This part joins a servo motor to a robot's gearbox and carries the front bearing and oil seal. Datum: the gearbox seat, z = 0, on the shaft's axis, z toward the gearbox.

- Gearbox: 180 mm square seat, bore 95 H7 × 15 deep, four M10 screws on a 200 mm circle at 45°. A 90 × 3 O-ring seals the bore. The motor must be jacked off when stuck.
- Motor frame: end face at z = −21, bore 162. Four M10 threads at radius 94.5, at 60° and every 90°; a 5 mm dowel at 30° on the same radius, standing 5 mm proud. A 170 × 2 O-ring in the end face seals against this part, which must be flat and smooth there, from 169 to 175 mm across. Screw heads must stay below the seat.
- Bearing 45 × 85 × 19, from z = −24 to −5, clamped by a plate with four M5 screws at radius 51, at 45°.
- Seal 62 × 7, from z = 2 to 9. A shaft circlip 56 across sits just ahead of the bearing.
- Nothing behind z = −27.
- 75 N m peak, about 115 °C, 3,000 a year.

Gearbox, bearing and frame must share one axis, so the part is a casting with turned seats. At 3,000 a year, gravity die casting in A356 pays for its die and gives a sound flange.

The pilot is 94.97 mm across and 13 high, with a groove for the O-ring. The rear spigot is 161.97 mm, leaving 0.03 mm in the frame. The bearing stops on a shoulder at z = −5. The hub ends 0.2 mm short of the bearing's rear face, so the plate clamps the bearing and not the casting. A 60 mm throat leaves room for the circlip.

Notches 11 mm deep sink the 10 mm high M10 heads. The mounting holes are tapped M12: M10 screws pass through, and M12 set screws push the motor off. They must be headless, as the frame reaches 91 mm from the axis and leaves an 18 mm head no room. An M10 set screw, first turned flush into each gearbox thread, takes the push and spares the thread's mouth. A cast ring pocket between hub and spigot saves metal, stops 12 mm behind the seat and has 5° draft.

CAD program (CadQuery, mm):

```python
"""Front shield."""

import math
import cadquery as cq

LOCATE = 0.03  # play of the pilot
SPIGOT_PLAY = 0.03
LEAD_IN = 0.5
EDGE_BREAK, GROOVE_BREAK = 0.4, 0.2  # on the cut edges that a hand meets, and on those that an O-ring passes
CLEAR = {3: 3.4, 4: 4.5, 5: 5.5, 6: 6.6, 8: 9, 10: 11}  # holes that screws pass through
PITCH = {3: 0.5, 4: 0.7, 5: 0.8, 6: 1, 8: 1.25, 10: 1.5, 12: 1.75}
HALF = 90  # half the flange's width
FLANGE_T, FLANGE_FLAT, FLANGE_CORNER, FLANGE_R, FLANGE_DRAFT = 21, 49, 82, 15, 1.5
MOUNT_R, MOUNT_THREAD = 100, 12  # M10 screws pass through; the thread jacks the motor out
PILOT_D, PILOT_H = 95, 13  # h7, in the gearbox's bore
PILOT_RING_AT = 7
PILOT_GROOVE_D = 90.2
PILOT_GROOVE_W = 4
RECESS_D, RECESS_AT = 77, 11
SEAL_D = 62
SEAL_AT = 2
TIE_R, TIE_ANGLE = 94.5, 60  # the screws that hold the shield to the frame
NOTCH_W, NOTCH_DEPTH = 18, 11
FRONT_BEARING, FRONT_BEARING_AT = (45, 85, 19), -24  # 6209
THROAT_D, THROAT_AT, RING_RELIEF_D = 60, -2.5, 76  # room for circlip and pliers
HUB_R, HUB_SHORT, POCKET_R, POCKET_AT, POCKET_DRAFT, POCKET_FILLET = 58, 0.2, 75, -12, 5, 3
SPIGOT_H = 5
KEEPER_SCREW_R = 51
KEEPER_TAP = 10
FRAME_AT = -FLANGE_T
FRONT_BORE = 162
DOWEL_D = 5
FRONT_DOWEL_ANGLE = 30
DOWEL_ROOM = 6
DOWEL_HOLE = DOWEL_D + 0.2  # the dowel only clocks what the spigot centres


def tan(degrees):
    return math.tan(math.radians(degrees))


def polar(r, degrees):
    return r * math.cos(math.radians(degrees)), r * math.sin(math.radians(degrees))


def turned(*points):
    """A turned shape from its (radius, z) outline."""
    return cq.Workplane("XZ").polyline(points).close().revolve(360, (0, 0, 0), (0, 1, 0))


def drilled_depth(thread, depth):
    return depth + 3 * PITCH[thread]


def tapped_hole(thread, depth):
    """A blind thread that runs up from z = 0, with the tap drill's hole and point above it."""
    core, deep = round(thread - PITCH[thread] + 0.01, 1) / 2, drilled_depth(thread, depth)
    return turned((0, 0), (thread / 2, 0), (thread / 2, depth), (core, depth), (core, deep), (0, deep + core / tan(70)))


def dowel_hole(d, depth):
    """A blind hole that runs up from z = 0."""
    core = d / 2 - 0.1
    return turned((0, 0), (d / 2, 0), (d / 2, depth), (core, depth), (core, depth + 1), (0, depth + 1 + core / tan(70)))


def flange_outline():
    corners = [
        (x * c - y * s, x * s + y * c)
        for c, s in ((1, 0), (0, 1), (-1, 0), (0, -1))
        for x, y in ((HALF, -FLANGE_FLAT), (HALF, FLANGE_FLAT), (FLANGE_CORNER, FLANGE_CORNER))
    ]
    return (
        cq.Sketch()
        .polygon([*corners, corners[0]])
        .vertices(">(1,1,0) or <(1,1,0) or >(1,-1,0) or <(1,-1,0)")
        .fillet(FLANGE_R)
        .reset()
    )


def shield_pocket(top):
    """The cast hollow between the bearing's hub and the spigot."""
    lean = (POCKET_AT - top) * tan(POCKET_DRAFT)
    inner, outer = HUB_R + 1, POCKET_R - 1
    pocket = turned((inner - lean, top), (inner, POCKET_AT), (outer, POCKET_AT), (outer + lean, top))
    return pocket.faces(">Z").edges("%CIRCLE").fillet(POCKET_FILLET)


def shield_outside():
    """Spigot and pilot, from the rear to the front."""
    spigot, pilot, back = (FRONT_BORE - SPIGOT_PLAY) / 2, (PILOT_D - LOCATE) / 2, FRAME_AT - SPIGOT_H
    return [(spigot - LEAD_IN, back), (spigot, back + LEAD_IN), (spigot, FRAME_AT)], [(pilot, 0), (pilot, PILOT_H - 1), (pilot - 1, PILOT_H)]


def shield_inside():
    """The bearing's seat from the rear, and the seal's from the front."""
    seat, shoulder, hub = FRONT_BEARING[1] / 2, FRONT_BEARING_AT + FRONT_BEARING[2], FRONT_BEARING_AT + HUB_SHORT
    rear = [(seat + LEAD_IN, hub), (seat, hub + LEAD_IN), (seat, shoulder), (RING_RELIEF_D / 2, shoulder), (RING_RELIEF_D / 2, THROAT_AT), (THROAT_D / 2, THROAT_AT)]
    front = [(RECESS_D / 2 + EDGE_BREAK, PILOT_H), (RECESS_D / 2, PILOT_H - EDGE_BREAK), (RECESS_D / 2, RECESS_AT),
             (SEAL_D / 2 + LEAD_IN, RECESS_AT), (SEAL_D / 2, RECESS_AT - 1.5), (SEAL_D / 2, SEAL_AT), (THROAT_D / 2, SEAL_AT)]
    return rear, front


def notch():
    """A notch for a screw's head, open to the flat."""
    across, along = polar(TIE_R, TIE_ANGLE)
    return cq.Workplane("XY").center(across, along + NOTCH_W / 2).slot2D(2 * NOTCH_W, NOTCH_W, 90).extrude(-NOTCH_DEPTH)


def is_broken(edge):
    """The edges of the flange's two faces, and those where the notches cut its sides."""
    at = edge.Center()
    on_face = min(abs(at.z), abs(at.z - FRAME_AT)) < 0.01
    return on_face or (max(abs(at.x), abs(at.y)) > HALF - 3 and edge.Length() < FLANGE_T)


(spigot, pilot), (rear, front) = shield_outside(), shield_inside()
back, hub = FRAME_AT - SPIGOT_H, FRONT_BEARING_AT + HUB_SHORT

shield = (
    cq.Workplane("XY", origin=(0, 0, FRAME_AT))
    .placeSketch(flange_outline())
    .extrude(FLANGE_T, taper=FLANGE_DRAFT)
    .faces(">Z")
    .workplane(origin=(0, 0, 0))
    .polarArray(MOUNT_R, 45, 360, 4)
    .hole(MOUNT_THREAD)
)
for k in range(4):
    shield = shield.cut(notch().rotate((0, 0, 0), (0, 0, 1), 90 * k))
shield = shield.edges().filter(is_broken).chamfer(EDGE_BREAK)

shield = (
    shield.union(turned((0, hub), (HUB_R + 4, hub), (HUB_R + 4, back), *spigot, *pilot, (0, PILOT_H)))
    .cut(shield_pocket(back - 1))
    .cut(turned((0, hub), *rear, *front[::-1], (0, PILOT_H)))
)

groove = (
    cq.Workplane("XY", origin=(0, 0, PILOT_RING_AT - PILOT_GROOVE_W / 2))
    .circle((PILOT_D + 1) / 2)
    .circle(PILOT_GROOVE_D / 2)
    .extrude(PILOT_GROOVE_W)
)
shield = (
    shield.cut(groove)
    .edges("%CIRCLE")
    .filter(lambda edge: edge.radius() > PILOT_GROOVE_D / 2 + 1 and 1 < edge.Center().z < PILOT_H - 2)
    .chamfer(GROOVE_BREAK)
)

shield = (
    shield.faces(">Z")
    .workplane(origin=(0, 0, 0))
    .polarArray(TIE_R, TIE_ANGLE, 360, 4)
    .hole(CLEAR[10])
)
for k in range(4):
    shield = shield.cut(tapped_hole(5, KEEPER_TAP).translate((*polar(KEEPER_SCREW_R, 45 + 90 * k), hub)))
shield = shield.cut(dowel_hole(DOWEL_HOLE, DOWEL_ROOM).translate((*polar(TIE_R, FRONT_DOWEL_ANGLE), FRAME_AT)))

result = shield
```
